Two speed controllers sit at the bottom of a combat robot's frame. Their status lamps must be seen from behind, and flying chips kept off them. Their fans need air, and so does the motor above.

Measure from the wheel axle. The frame's underside is 102 mm below it, and the opening starts 3 mm higher, above the bottom plate. The motor is 84 mm in diameter, 85 at its end bell; its centre lies 17 mm below the axle and 44.3 mm behind it, so it bulges out through the rear face. The cover's seat is 61.9 mm behind the axle. M4 threads are at 93 and 70 mm below the axle, 125.4 mm to each side of the middle.

The frame swings past the floor, which is 135 mm from the axle, so the cover must stay inside that circle with 10 mm to spare. Expect knocks from debris. Two a year.

It has to be clear and take knocks, which points to polycarbonate; acrylic would shatter. The blank is milled from 3 mm sheet, since a laser chars polycarbonate at the edge.

The cover is 43 mm high and 265.4 mm wide, with 6 mm corner radii. It reaches from the bottom of the frame to 59 mm below the axle. There it stops about 3 mm short of the motor's end bell, which leaves a slot for air and keeps the sheet off a hot, shaking motor.

Its outer lower edge lies 102 mm below and 64.9 mm behind the axle, so 121 mm from it: 14 mm clear of the floor as the frame swings.

Four 4.5 mm holes give the M4 screws 0.25 mm of room all round, so that heat doesn't load the hole edges: over the 250.7 mm between the screws, polycarbonate outgrows the aluminium frame by about 0.45 mm in 40 K, and the two sides together have 0.5 mm. A hard knock can still use up that room, so look for cracks at the holes after a fight. The screws should only be snugged, and without liquid thread locker, which cracks polycarbonate.

The part in build123d (millimetres):

```python
"""Rear cover.

With the frame upright, x points up from the axle's height and y runs across from the middle.
z = 0 is the outer face, 64.9 behind the axle; z = 3 lies on the seat.
"""

from math import cos, radians
from build123d import *

PLATE = 12.7  # half inch aluminium
CLEAR = {4: 4.5, 5: 5.5, 6: 6.6, 8: 8.4, 10: 10.5}
FRAME_BOTTOM = -102
INNER_Z = 119
GAP_Z = INNER_Z + PLATE
INNER_MID = INNER_Z + PLATE / 2
GUARD_INNER_XS = (-93, -70, 77, 101)
COVER_T, COVER_WINDOW, COVER_R = 3, 42, 6
HATCH_FROM = 32
HATCH_HALF = GAP_Z + 1
MODULE = 1.25
PINION_TEETH = 20
GEAR_TEETH = 56
CENTRES = MODULE * (PINION_TEETH + GEAR_TEETH) / 2
MOTOR_ANGLE = 111  # round the axle, from straight up to the rear
MOTOR_X = CENTRES * cos(radians(MOTOR_ANGLE))
DOWN = (Align.CENTER, Align.CENTER, Align.MAX)


def at_height(points, z):
    return [(x, y, z) for x, y in points]


def bore(d, depth, mouth=0):
    """A hole down from each place, with a 90 degree mouth of that diameter."""
    Cylinder(d / 2, depth, align=DOWN, mode=Mode.SUBTRACT)
    if mouth:
        Cone(d / 2, mouth / 2, (mouth - d) / 2, align=DOWN, mode=Mode.SUBTRACT)


INNER_SCREWS = [(x, s * INNER_MID) for s in (1, -1) for x in GUARD_INNER_XS]
HATCH_SCREWS = [(x, z) for x, z in INNER_SCREWS if x > HATCH_FROM]
COVER_SCREWS = [place for place in INNER_SCREWS if place not in HATCH_SCREWS]


def rear_cover_outline():
    with BuildSketch() as outline:
        with Locations((FRAME_BOTTOM, 0)):
            RectangleRounded(MOTOR_X - COVER_WINDOW - FRAME_BOTTOM, 2 * HATCH_HALF, COVER_R, align=(Align.MIN, Align.CENTER))
    return outline.sketch


# Clear cover over the controllers; the motor stands above its top edge, in the cooling air
with BuildPart() as cover:
    extrude(rear_cover_outline(), COVER_T)
    with Locations(*at_height(COVER_SCREWS, COVER_T)):
        bore(CLEAR[4], COVER_T)

result = cover.part
```
